- Returns a small swinging flap to its rest stop after each 8° upward swing.
- Datum: axis of the flap's 3.2 mm shaft, x along it, y rearward, z up.
- Room on the shaft: x 2.8 to 11.2, between two plastic hubs.
- Fixed anchor: underside of a steel tongue at z 1.88, from x 3 to its edge at x 7, back to y 13.
- Moving anchor: flap, top face z −4.2 at rest, with a 2.2 mm hole at x 9.8, y 11.
- The flap's weight makes 3 N mm in any attitude; return with at least twice that.
- Passing holders may kick the flap with up to 1 mJ; this must not lift it 3°.
- Torque at full swing: 55 N mm at most.
- Dry, with carbon dust. One per unit, 300 a year.

The kick decides the torque. Over 3 degrees (0.052 rad), 1 mJ needs an average of 19 N mm; the spring starts at about 31, which leaves a margin.

Stainless 301 wire of 0.8 mm is coiled 2.5 turns at 4.4 mm mean diameter. With its legs it works as 2.98 turns, so the rate is 190,000 x 0.8^4 / (64 x 4.4 x 2.98) = 93 N mm per radian. A preload of 19 degrees gives 31 N mm, and 27 degrees at full swing gives 44. The bending stress is then 32 x 44 / (π x 0.8³), about 875 MPa, which hard-drawn spring wire can carry.

The load winds the coil tighter, so it is 3.6 mm inside as fitted and stays clear of the shaft. Both legs run rearward. The upper one ends in a claw turned sideways under the tongue, the lower one in a claw turned down through the flap's hole, so neither needs a fastener. The wire former makes it all in one run.

CAD program (FreeCAD, mm):

```python
"""Return spring, drawn as fitted at rest; the origin is on the shaft's axis at the brief's x 7.6.

Wind it with the legs 19 degrees wider apart than drawn: that is the preload.
"""

import FreeCAD as App
import Part
from FreeCAD import Vector
from math import cos, radians, sin, sqrt

SHEET = 1.52
SHAFT_DROP = 3.4
FLAP_TOP = -4.2
WIRE = 0.8
COIL_R = 2.2
COIL_PITCH = 0.9
UPPER_ANGLE, LOWER_ANGLE = 4, 9
UPPER_LEG = (COIL_R * cos(radians(UPPER_ANGLE)) + WIRE / 2 - SHAFT_DROP + SHEET) / sin(radians(UPPER_ANGLE))
SEAT_Y = (-FLAP_TOP * cos(radians(LOWER_ANGLE)) - COIL_R - WIRE / 2) / sin(radians(LOWER_ANGLE))
LOWER_LEG = SEAT_Y * cos(radians(LOWER_ANGLE)) - FLAP_TOP * sin(radians(LOWER_ANGLE))
CLAW_R = 1.6
CLAW_L = 1.6
WRAP = 2.5 * 360 + UPPER_ANGLE - LOWER_ANGLE
COIL_L = COIL_PITCH * WRAP / 360


def bent_leg(start, corner, end):
    """Two straight lines with a right-angled bend of radius CLAW_R between them."""
    a = (start - corner).normalize()
    b = (end - corner).normalize()
    bend_start, bend_end = corner + a * CLAW_R, corner + b * CLAW_R
    middle = corner + (a + b) * (CLAW_R * (1 - 1 / sqrt(2)))
    return [Part.LineSegment(start, bend_start).toShape(),
            Part.Arc(bend_start, middle, bend_end).toShape(),
            Part.LineSegment(bend_end, end).toShape()]


def spring_path():
    """Claw, upper leg, coil, lower leg and claw, about the x axis."""
    helix = Part.makeHelix(COIL_PITCH, COIL_L, COIL_R)
    helix.Placement = App.Placement(
        Vector(0, 0, 0),
        App.Rotation(Vector(1, 0, 0), 90 - UPPER_ANGLE) * App.Rotation(Vector(1, 1, 1), 120))
    coil = helix.Edges[0]
    coil_start, coil_end = coil.Vertexes[0].Point, coil.Vertexes[-1].Point
    upper = Vector(0, -cos(radians(UPPER_ANGLE)), sin(radians(UPPER_ANGLE)))
    lower = Vector(0, cos(radians(LOWER_ANGLE)), -sin(radians(LOWER_ANGLE)))
    top, foot = coil_start - upper * UPPER_LEG, coil_end + lower * (LOWER_LEG + CLAW_R)
    claw = CLAW_R + CLAW_L
    return [*bent_leg(top - Vector(claw, 0, 0), top, coil_start), coil,
            *bent_leg(coil_end, foot, foot + Vector(0, lower.z, -lower.y) * claw)]


edges = spring_path()
path = Part.Wire(edges)
section = Part.Wire(Part.Circle(edges[0].Vertexes[0].Point, Vector(1, 0, 0), WIRE / 2).toShape())
spring = path.makePipeShell([section], True, False)

result = spring
Part.show(result)
```
